A coffee spout slides up and down on a machine's front wall and must stay at whatever height the user leaves it. This part sits behind the wall, holds the spout to it and gives the friction. The spout weighs under 150 g; a hand should move it with roughly 5 to 20 N.

Datum: the wall's rear face, midway between the studs.

- Wall: ABS, 2.5 mm thick, with an upright slot 6.4 mm wide.
- Spout: two 6 mm studs, 19 mm apart in height, pass through the slot and end 1.2 mm behind the wall. Each takes a 2.9 mm screw. The spout's back lies against the wall's front.
- Travel: 54 mm.
- Room: 22 mm to each side of the slot's middle, 8 mm behind the wall.

Dry and warm; 200,000 a year, moved several times a day.

The friction has to come from a spring that slides on ABS for years without grease. Acetal does both jobs, so clip and spring are one flat moulding.

It is a plate of 36 × 31 × 1.5 mm, screwed against the ends of both studs. Two rounded ribs, at 16 mm to each side, run along the direction of travel and touch the wall. They are 1.7 mm high while the studs leave only 1.2 mm, so each side of the plate is bent by 0.5 mm.

From the stud's edge to the rib is 13 mm. With a stiffness of about 2,700 MPa, each side presses with 3 × 2,700 × 8.7 × 0.5 / 13³ = 16 N, at about 18 MPa. The 32 N act on both faces of the wall; at a friction of 0.2 that makes 13 N, well above the spout's weight. How much of it creep takes away is to be tested.

The part in CadQuery (millimetres):

```python
"""Spout clip. z = 0 is the plate's face on the stud ends, 1.2 mm behind the wall's rear face; z points to the wall and y up."""

from math import radians, tan
import cadquery as cq

DRAFT = 0.55
SMALL_CLEAR = 3.2
SPOUT_STUDS = (272, 291)


def block(width, depth, height, r, draft=DRAFT):
    """A round-cornered box on the XY plane: full size at z = 0, drafted toward height."""
    lean = abs(height) * tan(radians(draft))
    base = cq.Sketch().rect(width, depth).vertices().fillet(r)
    end = cq.Sketch().rect(width - 2 * lean, depth - 2 * lean).vertices().fillet(r - lean)
    return (
        cq.Workplane("XY")
        .placeSketch(base, end.moved(cq.Location(cq.Vector(0, 0, height))))
        .loft(ruled=True)
    )


stud_y = (SPOUT_STUDS[1] - SPOUT_STUDS[0]) / 2
clip = block(36, 31, -1.5, r=2).pushPoints([(0, -stud_y), (0, stud_y)]).hole(SMALL_CLEAR)

rib = block(2, 26, 1.7, r=0.9, draft=10)  # sprung 0.5 against the front wall
for s in (-1, 1):
    clip = clip.union(rib.translate((s * 16, 0, 0)))

result = clip
```
